Servo motor shaft, 8,000 a year. Datum is the mounting face; positive is rearward, in mm.

- −40 to 0: customer's coupling, 19 k6, plain, M6 thread 16 deep
- 1.5 to 8.5: lip seal for a 25 shaft
- 13 to 28: bearing, bore 25, fitted from the front
- 40 to 44 and 116 to 120: balance rings, bore 26.98
- 44 to 116: rotor sheets, bore 27, with a tongue 4 wide and 1.3 high
- 146 to 168: brake hub, bore 22, 6 × 6 × 14 key, a 0.5 shim on each side, circlip behind
- 183 to 195: bearing, bore 17, circlip behind
- 198: encoder, 1:3 cone, 8 at its mouth, M3 screw

Everything behind the front bearing goes on from the rear. Loads: 990 N sideways at −20, 160 N endways, 18.3 N m; the brake holds 9 N m. Speed 4000 rpm.

The highest bending stress is at the relief behind the coupling seat, 18.4 mm across: 990 N × 20 mm gives 32 MPa. Plain C45 is ample, turned from bar and ground on its seats.

A 32 mm collar stops the front bearing on one side and the first balance ring on the other. From there the diameters fall rearward, 27.03, 24, 22.02, 21 and 17.01 mm, so each piece slides freely until it reaches the press seat of its size. Small reliefs at the shoulders let the grinding wheel run out.

The seal's track needs hardening against the lip. It is 24.9 mm, within 0.02 mm either way, and so 0.1 mm under the bearing seat: the bearing passes over without scratching it. More clearance would cost the seal its fit. A lip seal for a 25 shaft needs a track to h11, 24.87 to 25 mm, and a track 0.2 mm under the seat, at 24.8 mm, would be 0.07 mm too thin.

One groove, 4.1 mm wide, takes the tongues of all the rotor sheets. The brake hub has its own keyway. Centre holes at both ends carry the shaft for grinding and later assembly.

CAD program (CadQuery, mm):

```python
"""Shaft."""

from math import radians, tan
import cadquery as cq

SHAFT_END, SHAFT_OUT = 19, 40
CENTRE_THREAD, CENTRE_DEPTH, CENTRE_MOUTH = 6, 16, 9.6
TAP_DRILL, PITCH = {3: 2.5, 4: 3.3, 6: 5}, {3: 0.5, 4: 0.7, 6: 1}
TRACK, TRACK_END = 24.9, 11  # the lip's track, +-0.02: within h11 for the seal, and 0.1 under the seat, so that the bearing passes clear over it
FRONT_BEARING, REAR_BEARING = (25, 52, 15, 33.9), (17, 40, 12, 24.7)
FRONT_BEARING_X, REAR_BEARING_X, BEARING_FIT = 13, 183, 0.01  # seats k5
SHIM = 0.5
STACK_X = 44
ROTOR_SEAT = 27
PRESS_FIT = 0.03
ROTOR_SHEET = 0.5
PACK_SHEETS = 72
PACK = PACK_SHEETS * ROTOR_SHEET
PACKS_END = STACK_X + 2 * PACK
TONGUE, TONGUE_PLAY, TONGUE_WAY = 4, 0.1, 1.4
BALANCE_THICK = 4
COLLAR, WAIST, HUB_SEAT, HUB_FIT, NECK = 32, 24, 22, 0.02, 21
HUB_X, HUB_LENGTH, SHAFT_TAIL = 146, 22, 198
KEY = 6
KEY_LENGTH = 14
KEYWAY_DEPTH = 3.5
HUB_CLIP, TAIL_CLIP = (21, 1.2), (16.2, 1)  # DIN 471 22 and 17: groove and thickness
TAPER, TAPER_TIP, TAPER_LENGTH, TAIL_MOUTH, TAIL_TAP = 8, 6, 6, 8.8, 13.5  # encoder cone 1:3


def slope(length, angle):
    return length * tan(radians(angle))


def turned(*corners):
    """A round piece about z, from half its section as (radius, z)."""
    return cq.Workplane("XZ").polyline(corners).close().revolve(360, (0, 0, 0), (0, 1, 0))


def band(inner, outer, start, end):
    """A plain ring, by its diameters."""
    return turned((inner / 2, start), (outer / 2, start), (outer / 2, end), (inner / 2, end))


def tapped(size, depth):
    """A blind thread, drilled two pitches deeper."""
    drill, bottom = TAP_DRILL[size] / 2, depth + 2 * PITCH[size]
    return turned((0, 0), (size / 2, 0), (size / 2, -depth), (drill, -depth),
                  (drill, -bottom), (0, -bottom - slope(drill, 20)))


def undercut(radius, shoulder, way):
    """A DIN 509 relief at the foot of a shoulder, on the side that way points to."""
    return [(radius, shoulder + way * 2.5), (radius - 0.3, shoulder + way * 1.4), (radius - 0.3, shoulder)][::-way]


def shaft_profile():
    """The shaft's outside as (radius, z), from the drive end to the encoder end."""
    end, front, rear = SHAFT_END / 2, (FRONT_BEARING[0] + BEARING_FIT) / 2, (REAR_BEARING[0] + BEARING_FIT) / 2
    seat, hub, collar_x = (ROTOR_SEAT + PRESS_FIT) / 2, (HUB_SEAT + HUB_FIT) / 2, FRONT_BEARING_X + FRONT_BEARING[2]
    seat_x, seat_end, hub_x, hub_end = STACK_X - BALANCE_THICK, ROTOR_SEAT_END, HUB_X - SHIM, HUB_X + HUB_LENGTH + 4
    return [(end - 1, -SHAFT_OUT), (end, 1 - SHAFT_OUT), *undercut(end, 0, -1), (TRACK / 2 - 0.5, 0), (TRACK / 2, 1.2), (TRACK / 2, TRACK_END), (front, TRACK_END + 1),
            *undercut(front, collar_x, -1), (COLLAR / 2 - 0.5, collar_x), (COLLAR / 2, collar_x + 0.5), (COLLAR / 2, seat_x),
            *undercut(seat, seat_x, 1), (seat, seat_end - 1.5), (seat - 0.5, seat_end),
            (WAIST / 2, seat_end), (WAIST / 2, hub_x), *undercut(hub, hub_x, 1), (hub, hub_end - 1), (NECK / 2, hub_end),
            (NECK / 2, REAR_BEARING_X), *undercut(rear, REAR_BEARING_X, 1), (rear, SHAFT_TAIL - 0.7), (rear - 0.4, SHAFT_TAIL)]


CLIP_GROOVES = [(HUB_X + HUB_LENGTH + SHIM, *HUB_CLIP), (REAR_BEARING_X + REAR_BEARING[2], *TAIL_CLIP)]
KEY_X, ROTOR_SEAT_END = HUB_X + HUB_LENGTH / 2, PACKS_END + BALANCE_THICK + 2
TONGUE_FROM, TONGUE_TO = STACK_X - 0.3, ROTOR_SEAT_END + 1

shaft = turned((0, -SHAFT_OUT), *shaft_profile(), (TAPER / 2, SHAFT_TAIL), (TAPER_TIP / 2, SHAFT_TAIL - TAPER_LENGTH), (0, SHAFT_TAIL - TAPER_LENGTH))
for start, root, thick in CLIP_GROOVES:
    shaft = shaft.cut(band(root, COLLAR, start, start + thick + 0.1))

shaft = shaft.cut(tapped(CENTRE_THREAD, CENTRE_DEPTH).rotate((0, 0, 0), (1, 0, 0), 180).translate((0, 0, -SHAFT_OUT)))
for end, mouth, way in ((-SHAFT_OUT, CENTRE_MOUTH, 1), (SHAFT_TAIL, TAIL_MOUTH, -1)):
    shaft = shaft.cut(turned((0, end), (mouth / 2, end), (0, end + way * slope(mouth / 2, 60))))
shaft = shaft.cut(tapped(3, TAIL_TAP).translate((0, 0, SHAFT_TAIL)))

keyway = (
    cq.Workplane("ZX", origin=(0, HUB_SEAT / 2 - KEYWAY_DEPTH, KEY_X))
    .slot2D(KEY_LENGTH, KEY)
    .extrude(KEY)
)
tongue_way = (
    cq.Workplane("ZX", origin=(0, ROTOR_SEAT / 2 - TONGUE_WAY, (TONGUE_FROM + TONGUE_TO) / 2))
    .slot2D(TONGUE_TO - TONGUE_FROM + TONGUE + TONGUE_PLAY, TONGUE + TONGUE_PLAY)
    .extrude(KEY)
)

result = shaft.cut(keyway).cut(tongue_way)
```
